This shaft carries a small propeller and its gear, and passes the propeller's lift to the airframe. Measure from the top face of the upper bush, z = 0, up positive.

Two oiled bronze bushes with 2.0 mm bores lie at z = 0 to -2 and -11 to -13. A loose washer, 2.1 x 3.8 x 0.4 mm, goes under the lower one. The propeller is keyed to the stem of the nylon gear. This gear has a blind 1.8 mm bore from z = 0.3 up to z = 6.4; it must end up with 0.3 mm of end play without anyone measuring. The shaft is fitted from below and the gear pressed on from above.

Lift is up to 0.40 N, torque 3.9 mN m, speed up to 8,300 rpm. Outdoor damp is normal. Volume: 400,000 a year.

At 400,000 a year a headed pin costs far less than a turned one, and stainless 304 wire needs no plating. The head, 3.4 mm across and 0.7 mm thick, takes about 2.1 mm of the 1.96 mm wire, little more than one diameter, so it upsets easily.

Lift pulls this head against the washer and the lower bush, so no clip is needed. The running part is 1.96 mm thick, which leaves 0.04 mm in the bushes.

Above z = 0 the shaft steps down to 1.85 mm. The rolled knurl that grips the nylon can then pass through both bushes during assembly. The end is tapered to start in the gear's bore.

The tip is at z = 6.4, exactly the bottom of that bore. Pressing the gear until it stops therefore sets the 0.3 mm of end play. The torque goes from the gear's stem straight into the propeller, so the shaft feels only the friction of its bushes and washer. Even the whole torque would give just 16 x 3.9 / (π x 1.85³) = 3 MPa.

The model, in CadQuery:

```python
"""Rotor shaft."""

import cadquery as cq

LEAD_IN = 0.3
END_PLAY = 0.3  # left when the shaft bottoms in the gear's bore
SHAFT_D = 1.96
SHAFT_TOP = 6.4
SHAFT_HEAD_D = 3.4
SHAFT_HEAD_H = 0.7
KNURL_D = 1.85
WASHER_T = 0.4
BEARING_TUBE_L = 13
SHAFT_HEAD_Z = -BEARING_TUBE_L - WASHER_T
SHAFT_PROFILE = ((0, SHAFT_HEAD_Z - SHAFT_HEAD_H), (SHAFT_HEAD_D / 2 - 0.2, SHAFT_HEAD_Z - SHAFT_HEAD_H), (SHAFT_HEAD_D / 2, SHAFT_HEAD_Z - SHAFT_HEAD_H + 0.2),
                 (SHAFT_HEAD_D / 2, SHAFT_HEAD_Z), (SHAFT_D / 2, SHAFT_HEAD_Z), (SHAFT_D / 2, 0), (KNURL_D / 2, END_PLAY),
                 (KNURL_D / 2, SHAFT_TOP - LEAD_IN), (KNURL_D / 2 - 0.2, SHAFT_TOP), (0, SHAFT_TOP))


def make_rotor_shaft():
    return cq.Workplane("XZ").polyline(SHAFT_PROFILE).close().revolve(360, (0, 0), (0, 1))


result = make_rotor_shaft()
```
